The rear half of a toy robot's left shoulder cover, which is also the bearing for the arm. Datum: shoulder axis; x outward from the robot's middle, z up. The halves meet on the plane through the axis.

- Shoulder peg: fixed, 12 mm, x 47.2 to 54.8, with a 15 mm flange at x 51.4 to 52.9.
- Upper arm: 12 mm journal on an axis through x 68.9, z -4, pointing outward and 15 degrees down. Its 15 mm flange starts about 4.1 mm inside that point.
- Each journal carries a 12 × 1.5 mm O-ring, which must hold the pose by friction.
- The launcher's ring ends at x 47. Its pod, 35 mm across and centred at x 42.5, stands upright behind the shoulder during assembly.
- Front half: screw bosses at x 62, z 18.5 and x 61, z -14.3, for 2.3 × 8 mm tapping screws with 4.4 mm heads. Each boss has a nose, 4.2 mm at its tip, that reaches 1 mm past the meeting plane.
- Posed by hand, dropped often.
- 60,000 a year.

Both journals have flanges and can't be pushed through a closed hole, so the bearings are split and this half holds half of each. It is moulded ABS, drawn straight back. Since the axes lie in the parting plane, no slides are needed.

Each bearing wall is 3.8 mm thick: two hard lands of 1 mm at 12.2 mm bore, and between them a groove of 14.5 mm for the O-ring. The groove leaves 1.25 mm for a 1.5 mm cord, a squeeze of a sixth. The lands carry knocks and the rubber only rubs.

A second rib, 1.6 mm thick at the peg's far end, stretches the shoulder bearing to 7.4 mm, so the arm doesn't droop. The shell starts at x 47.4, 0.4 mm clear of the launcher's ring, and is about 1.6 mm thick round the shoulder.

The screws go in from behind. The pod reaches x 60.2 at most, 1.8 mm short of the upper screw's axis. Below the shoulder axis it reaches only x 58.6, 2.4 mm short of the lower screw's. So a slim driver, 3 mm thick, passes outside it to both.

The part in build123d (millimetres):

```python
"""Left armour back."""

import math
from bisect import bisect
from functools import cache
from itertools import accumulate
from build123d import *

def mirrored(half):
    """A whole outline from its right half."""
    return [*half, *((-p[0], *p[1:]) for p in reversed(half) if p[0])]


def oblong(u0, u1, v0, v1, radius=0):
    return [(u0, v0, radius), (u1, v0, radius), (u1, v1, radius), (u0, v1, radius)]


WALL = 1.6
DRAFT = 1.0
RIB_DRAFT = 0.6
SEAM = 0.2  # the line that shows between two half shells; their bosses touch
FIT = 0.2  # running clearance on a diameter
CLEAR_D = 2.5
WELL_D = 5.2
BOSS_D, WELL_BOSS_D = 4.8, 7.6
NOSE_D, NOSE_L = 4.4, 1.0  # each boss has a nose that pilots it in the other half
SEAT = 2.4  # from the seam to the screw's head
SWIVEL_TILT, SWIVEL_ROOT = 15, (68.9, -4)
ARMOUR_X, ARMOUR_WALL = 47.4, 2
ARMOUR = ((46, 0, 22.9, 0), (49.5, 0, 24.5, 2), (54, 0, 25.5, 6), (59, 0, 25.1, 12), (62.3, -0.5, 23.6, 16), (64, -1.5, 20, 17), (64.4, -3, 12, 17))  # x, z, radius, tilt
ARMOUR_ROOM = ((46, 0, 21.2, 0), (49.8, 0, 22.9, 2), (54, 0, 23.9, 6), (58.6, 0, 23.5, 12), (61.3, -0.3, 22.3, 16), (62.5, -1.1, 19.3, 17), (62.8, -2.6, 11, 17))
EPAULETTE = ((12, 57, 68.3, -12, 12, 2.6), (15, 54.5, 70.8, -19, 19, 2.8), (19.5, 51, 71.8, -19, 19, 2.8), (24, 50, 70.3, -14.5, 14.5, 2.6), (27.3, 52.3, 67.5, -9.5, 9.5, 2.3), (29.2, 56.5, 63.5, -3.5, 3.5, 2))
COLLAR_D = 30
EPAULETTE_RIDGE, EPAULETTE_RIDGE_SIDE = oblong(57.5, 65, 13.5, 30, 2), mirrored([(21.3, 9), (21.3, 17.5, 3), (15.6, 24.6, 10), (6, 28)])  # (x, z) and (y, z)
ARMOUR_SCREWS = [(62, 18.5, 12), (61, -14.3, 7)]  # a driver passes the upright pod to both
JOURNAL_D = 12
GLAND = 2.5
BEARING_L, LAND, BEARING_W, CONE = 3.8, 1, 19, 0.2  # a hard land on each side of the O-ring; a drafted face lies CONE deep at the bore
PEG_END = 54.8
PEG_RIB_T = 1.6
PEG_FLANGE_X = ARMOUR_X + BEARING_L + FIT


def spot(axes, *values):
    """The point with these values on the axes named, such as "zyx"."""
    return Vector(*(values[axes.index(name)] for name in "xyz"))


def lean(depth, angle=DRAFT):
    return abs(depth) * math.tan(math.radians(angle))


def outline(axes, corners, level=0.0, grow=0.0):
    """A closed wire through corners (u, v, radius) on the first two axes, at level on the third, grown all round."""
    flat = [Vector(c[0], c[1]) for c in corners]
    hand = math.copysign(1, sum(a.cross(b).Z for a, b in zip(flat, flat[1:] + flat[:1])))
    place = lambda p: spot(axes, p.X, p.Y, level)
    turns = []
    for k, corner in enumerate(corners):
        come, go = (flat[k] - flat[k - 1]).normalized(), (flat[(k + 1) % len(flat)] - flat[k]).normalized()
        turn = math.atan2(come.cross(go).Z, come.dot(go))
        out = Vector((come + go).Y, -(come + go).X).normalized() * hand
        side = math.copysign(1, turn * hand)
        tip = flat[k] + out * (grow / math.cos(turn / 2))
        radius = max(corner[2] + grow * side, 0.2) if corner[2:] and corner[2] else 0
        back = radius * abs(math.tan(turn / 2))
        turns.append((tip - come * back, tip - out * (side * radius * (1 / math.cos(turn / 2) - 1)), tip + go * back))
    edges = []
    for (start, middle, end), following in zip(turns, turns[1:] + turns[:1]):
        if (end - start).length > 1e-6:
            edges.append(Edge.make_three_point_arc(place(start), place(middle), place(end)))
        edges.append(Edge.make_line(place(end), place(following[0])))
    return Wire(edges)


def prism(axes, corners, *levels, draft=0.0, grow=0.0):
    """The outline drawn through two or three levels. It has its size at the last level but one, and narrows from there by draft (a negative draft widens it)."""
    return Solid.make_loft([outline(axes, corners, level, grow - lean(level - levels[-2], draft)) for level in levels], ruled=True)


def turned(axes, centre, profile):
    """The profile (radius, level, corner radius) revolved about the third axis, which passes through centre."""
    face = Face(outline(axes[0] + axes[2] + axes[1], [(centre[0] + p[0], *p[1:]) for p in profile], centre[1]))
    axis = Axis(spot(axes, *centre, 0), spot(axes, 0, 0, 1))
    return Solid.revolve(face, 360, axis)


def post(axes, centre, d, start, end, draft=0.0):
    """A round post or hole of diameter d at start, which widens toward end by draft."""
    return turned(axes, centre, [(0, start), (d / 2, start), (d / 2 + lean(end - start, draft), end), (0, end)])


def eased(rows, count):
    """Rows at even steps, on curves that pass through the given ones and never overshoot them."""
    steps = [math.hypot(b[0] - a[0], max(abs(v - u) for u, v in zip(a[1:5], b[1:5]))) for a, b in zip(rows, rows[1:])]
    rates = [[(v - u) / h for u, v in zip(a, b)] for a, b, h in zip(rows, rows[1:], steps)]
    slopes = [rates[0], *([2 * p * q / (p + q) if p * q > 0 else 0 for p, q in zip(a, b)] for a, b in zip(rates, rates[1:])), rates[-1]]
    run, out = [0, *accumulate(steps)], []
    for i in range(count):
        s = run[-1] * i / (count - 1)
        k = min(bisect(run, s), len(steps)) - 1
        t, h = (s - run[k]) / steps[k], steps[k]
        out.append([(1 + 2 * t) * (1 - t) ** 2 * a + t * (1 - t) ** 2 * h * p + t * t * (3 - 2 * t) * b + t * t * (t - 1) * h * q
                    for a, b, p, q in zip(rows[k], rows[k + 1], slopes[k], slopes[k + 1])])
    return out


def section(axes, station, u0, u1, low, high, full_low, full_high, seam):
    """One section of a sculpted body: u0 to u1 wide on the seam, low to high across it. Fullness 2 is an ellipse and 6 nearly square; both halves lean in from the seam."""
    middle, half, edges = (u0 + u1) / 2, (u1 - u0) / 2, []
    for rise, power in ((low - seam, full_low), (high - seam, full_high)):
        slant, fine = min(lean(rise, 2 * DRAFT), 0.6 * half), []
        for k in range(401):
            c, up = math.cos(k * math.pi / 400), math.sin(k * math.pi / 400) ** (2 / power) if 0 < k < 400 else 0
            fine.append(complex(middle + (half - slant * up) * math.copysign(abs(c) ** (2 / power), c), seam + rise * up))
        run = [0, *accumulate(abs(b - a) for a, b in zip(fine, fine[1:]))]
        marks = [(bisect(run, s := run[-1] * k / 12) - 1, s) for k in range(1, 12)]
        points = [fine[0], *(fine[i] + (fine[i + 1] - fine[i]) * (s - run[i]) / (run[i + 1] - run[i]) for i, s in marks), fine[-1]]
        ways = [spot(axes, 0, -slant, way * rise).normalized() * (run[-1] / 12) for way in (1, -1)]
        edges.append(Edge.make_spline([spot(axes, station, p.real, p.imag) for p in points], ways, parameters=list(range(13)), scale=False))
    return Wire(edges)


@cache
def sculpted(axes, rows, inset=0.0, open_start=False):
    """A smooth body lofted along the first axis through rows (station, u0, u1, low, high, fullness low, fullness high, seam); the mould opens along the third axis.
    With inset it lies that far inside (a room) or, if negative, outside (a trim)."""
    rows = [(*r[:6], r[6] if r[6:] else r[5], r[7] if r[7:] else 0) for r in rows]
    fine, even = eased(rows, 1500), eased(rows, max(12, 2 * len(rows)))
    first, last = rows[0][0], rows[-1][0]
    start, end = first + (-abs(inset) / 2 if open_start else inset * (1 if inset > 0 else 0.5)), last - inset * (1 if inset > 0 else 0.5)
    sections = []
    for row in even:
        station = start + (row[0] - first) * (end - start) / (last - first)
        if inset:
            near = [(r, math.copysign(math.sqrt(inset ** 2 - (r[0] - station) ** 2), inset)) for r in fine if abs(r[0] - station) < abs(inset)]
            pick = min if inset > 0 else max
            sides = [way * pick(way * r[i] - depth for r, depth in near) for i, way in ((1, -1), (2, 1), (3, -1), (4, 1))]
            row = [station, *sides, *min(near, key=lambda n: abs(n[0][0] - station))[0][5:]]
        sections.append(section(axes, *row))
    body = Solid.make_loft(sections)
    if inset < 0 or any(r[7] for r in rows):
        return body
    return body & prism(axes, oblong(start + 0.02, end - 0.02, -99, 99), -60, 0, 60, draft=DRAFT)  # its flat ends lean too


def rib(axes, corners, reach):
    """A rib across the seam, which thickens toward both shells."""
    return prism(axes, corners, -reach, 0, reach, draft=-RIB_DRAFT)


def screw_bosses(axes, screws, way, reach):
    """For each screw a wide boss on the side `way`, which takes its head, and a slim one on the other."""
    flare = lean(reach, RIB_DRAFT)
    return [turned(axes, s[:2], [(0, -way * reach), (BOSS_D / 2 + flare, -way * reach), (BOSS_D / 2, 0), (WELL_BOSS_D / 2, 0),
                                 (WELL_BOSS_D / 2 + flare, way * reach), (0, way * reach)]) for s in screws]


def seam_plane(axes, way):
    return Plane(spot(axes, 0, 0, way * SEAM / 2), z_dir=spot(axes, 0, 0, way))


def wells(axes, screws, way, reach):
    """Socket for the nose, clearance hole and the well for the head."""
    socket = NOSE_D / 2 + 0.05
    return [turned(axes, s[:2], [(0, 0), (socket + 0.3, 0), (socket, way * 0.4), (socket, way * NOSE_L), (CLEAR_D / 2, way * NOSE_L), (CLEAR_D / 2, way * SEAT),
                                 (WELL_D / 2, way * SEAT), (WELL_D / 2 + lean(reach, RIB_DRAFT), way * reach), (0, way * reach)]) for s in screws]


SWIVEL = Pos(SWIVEL_ROOT[0], 0, SWIVEL_ROOT[1]) * Rot(0, SWIVEL_TILT, 0)  # in the armour; x is the upper arm's axis of turning


def tilted_loft(rings):
    return Solid.make_loft([Wire.make_circle(r, Plane((x, 0, z), x_dir=(0, 1, 0), z_dir=Vector(1, 0, 0).rotate(Axis.Y, tilt))) for x, z, r, tilt in eased(rings, 18)])


def gland_bore(axes, face, way):
    """A split bearing, from that face into its wall: two hard lands, and between them the O-ring's groove."""
    land, groove = (JOURNAL_D + FIT) / 2, (JOURNAL_D + GLAND) / 2
    profile = [(0, -1), (land, -1), (land, LAND), (groove, LAND), (groove, BEARING_L - LAND), (land, BEARING_L - LAND), (land, BEARING_L + 1), (0, BEARING_L + 1)]
    return turned(axes, (0, 0), [(r, face + way * depth) for r, depth in profile])


@cache
def armour_shell():
    half = BEARING_W / 2
    with BuildPart() as room:
        add(tilted_loft(ARMOUR_ROOM))
        add(sculpted("zxy", EPAULETTE, WALL))
        add(SWIVEL * turned("yzx", (0, 0), [(0, -12), (COLLAR_D / 2 - 1.2, -12), (COLLAR_D / 2 - 2, -ARMOUR_WALL - 0.3), (0, -ARMOUR_WALL + 0.1)]))
        add(prism("xzy", oblong(ARMOUR_X + ARMOUR_WALL, 80, -40, 40), -30, 0, 30, draft=RIB_DRAFT), mode=Mode.INTERSECT)
        # Bearings on the peg, and for the upper arm
        add([rib("xzy", oblong(*span, -half, half), 26) for span in ((ARMOUR_X, ARMOUR_X + BEARING_L), (PEG_END - PEG_RIB_T, PEG_END))], mode=Mode.SUBTRACT)
        add(SWIVEL * rib("xzy", oblong(-CONE - BEARING_L, 0, -half, half), 15), mode=Mode.SUBTRACT)
        add(screw_bosses("xzy", ARMOUR_SCREWS, 1, 26), mode=Mode.SUBTRACT)
    with BuildPart() as shell:
        add(tilted_loft(ARMOUR))
        add(sculpted("zxy", EPAULETTE))
        add(prism("xzy", EPAULETTE_RIDGE, -25, 0, 25, draft=2 * DRAFT) & prism("yzx", EPAULETTE_RIDGE_SIDE, 50, 70))
        add(SWIVEL * turned("yzx", (0, 0), [(0, -7), (COLLAR_D / 2 + 1.3, -7), (COLLAR_D / 2, -0.55, 1.5), (0, 0)]))
        add(prism("xzy", oblong(ARMOUR_X, 80, -40, 40), -30, 0, 30, draft=RIB_DRAFT), mode=Mode.INTERSECT)
        add(room.part, mode=Mode.SUBTRACT)
        add(gland_bore("yzx", ARMOUR_X, 1), mode=Mode.SUBTRACT)
        add(post("yzx", (0, 0), JOURNAL_D + FIT, PEG_FLANGE_X + 1, PEG_END + 1), mode=Mode.SUBTRACT)
        add(SWIVEL * gland_bore("yzx", -CONE, -1), mode=Mode.SUBTRACT)
    return shell.part


@cache
def make_left_armour_back():
    with BuildPart() as half:
        add(armour_shell())
        split(bisect_by=seam_plane("xzy", 1))
        add(wells("xzy", ARMOUR_SCREWS, 1, 27), mode=Mode.SUBTRACT)
    return half.part


result = make_left_armour_back()
```
